Please design the piece that clamps a thin exhaust reed in our vacuum pump and limits how far it opens. There are two per pump, so 6,000 a year.

The reed is 0.3 mm thick and lies on a flat iron floor. Two M4 threads in that floor, 16 mm apart, are the datum line. The reed's root is 30 mm wide and reaches from 4.5 mm behind the line to 7.5 mm in front. From there two fingers run forward to 13 mm pads, centred 24 mm in front of the line over 8 mm ports.

Hold the root flat right up to where the fingers begin. Let the pads rise 1.3 to 1.5 mm at their centres; more would overstress the reed.

The well ends 5 mm behind the line and 32 mm in front, and is 35 mm wide. Gas at 0.3 bar on both pads pushes up with 0.03 × 133 × 2 = 8 N, up to 47 times a second. Everything is bathed in warm oil.

This piece must clamp the reed's root and then give its pads a firm limit at about 1.4 mm. One bend in a sheet does both. It is laser-cut from 1.5 mm galvanised steel; the cut edges are bare, but they stay oily.

The flat part is 30 × 12 mm, the same as the reed's root, so the fingers flex from a supported edge. There the sheet turns up by 5° on a 1.5 mm inside radius. Over the port centres, 16.5 mm further on, its underside stands 1.4 mm above the closed reed. That opens π × 8 × 1.4 = 35 mm² round each port.

The sloping leg is 22 mm long and covers all but the last 0.8 mm of the pads. It ends about 2 mm short of the well's wall.

The weakest section is across the two 4.5 mm screw holes: 8 N × 24 mm on 21 × 1.5² / 6 mm³ gives 24 MPa. That leaves a wide margin for slugs of oil.

The part in OpenSCAD (millimetres):

```openscad
// Reed stop.

$fn = 96;

CLEAR = 4.5; // M4
PORT_PITCH = 16;
REED_W = 30;
REED_BACK = 4.5;
REED_ROOT = 7.5;
STOP_T = 1.5;
STOP_R = 1.5;
STOP_LEG = 22;
REED_LIFT = 5;
eps = 0.01;

REED_SCREWS = [[0, -PORT_PITCH / 2], [0, PORT_PITCH / 2]];

// Point on the bend, r from its axis and a degrees round from the root
function bend(r, a) = [REED_ROOT + r * sin(a), STOP_T + STOP_R - r * cos(a)];

module bore(d, z0, z1, at = [[0, 0]]) {
    for (p = at)
        translate([p[0], p[1], z0 - eps])
            cylinder(d = d, h = z1 - z0 + 2 * eps);
}

// Side view: flat root, bend, raised leg
module profile() {
    leg = STOP_LEG * [cos(REED_LIFT), sin(REED_LIFT)];
    polygon(concat(
        [[-REED_BACK, 0]],
        [for (i = [0:5]) bend(STOP_R + STOP_T, REED_LIFT * i / 5)],
        [bend(STOP_R + STOP_T, REED_LIFT) + leg, bend(STOP_R, REED_LIFT) + leg],
        [for (i = [5:-1:0]) bend(STOP_R, REED_LIFT * i / 5)],
        [[-REED_BACK, STOP_T]]
    ));
}

difference() {
    rotate([90, 0, 0])
        linear_extrude(height = REED_W, center = true)
            profile();
    bore(CLEAR, 0, STOP_T, REED_SCREWS);
}
```
